In a frame fatigue rig, one shaft passes through a motorcycle frame's pivot and clamps a spacer against each side, so that all three act as one beam.
- The frame is 220 mm wide at the pivot, with a 20 mm bore.
- The spacers' outer faces are 277 mm either side of the middle. Their bores are 20.2 mm.
- Self-locking nuts, M20 x 1.5 and 24 mm high over their collars, bear on those faces.
- The clamping force is 90 kN, held through millions of load cycles.
- The shaft is pushed in from one side and reused for each new frame.
- 12 are needed a year.

Clamping force decides the material. At the thread reliefs, 17.75 mm across, 90 kN gives 364 MPa. Mild steel would yield, while tempered 42CrMo4 with at least 650 MPa has a good reserve.

The shank is 19.95 mm, so it slides through the frame's bore but still centres it. Both ends are threaded, because a head would have to be turned from much thicker bar.

At 608 mm long, the shaft stands 27 mm beyond each spacer, which fills the nut's locking collar and leaves 3 mm showing. Each thread is 31 mm long and starts 4 mm inside the spacer, so the nut clamps before it runs out of thread. Bright bar is threaded at both ends, ground centreless and blackened.

The part in CadQuery (millimetres):

```python
"""Pivot shaft."""

import cadquery as cq

FINE = 1.5  # pitch of the large fine threads
PIVOT_INSIDE = 250
PIVOT_T = 25
AXLE_D, AXLE_THREAD, AXLE_END = 20, 31, 27
AXLE_FIT = AXLE_D - 0.05
SPACER_OUT = PIVOT_INSIDE + PIVOT_T + 2
PIVOT_SHAFT_L = 2 * (SPACER_OUT + AXLE_END)
RELIEF = 3  # width of the groove at the end of a thread


def stud(d, pitch, shoulder, length):
    """Corners (diameter, z) of a threaded end from its shoulder to its tip: relief, thread, chamfer."""
    root = d - 1.5 * pitch
    relief = max(RELIEF, 2 * pitch)
    return [
        (root, shoulder),
        (root, shoulder + relief),
        (d, shoulder + relief),
        (d, shoulder + length - 0.75 * pitch),
        (root, shoulder + length),
    ]


def axle_profile(length):
    """A shaft for a bore of 20 H7, with M20 x 1.5 on both ends."""
    shoulder = length / 2 - AXLE_THREAD - RELIEF
    half = [(AXLE_FIT, shoulder), *stud(AXLE_D, FINE, shoulder, AXLE_THREAD + RELIEF)]
    return [(d, -z) for d, z in half[::-1]] + half


PIVOT_SHAFT = axle_profile(PIVOT_SHAFT_L)

result = (
    cq.Workplane("XZ")
    .moveTo(0, -PIVOT_SHAFT_L / 2)
    .polyline([(d / 2, z) for d, z in PIVOT_SHAFT], includeCurrent=True)
    .lineTo(0, PIVOT_SHAFT_L / 2)
    .close()
    .revolve(360, (0, 0, 0), (0, 1, 0))
)
```
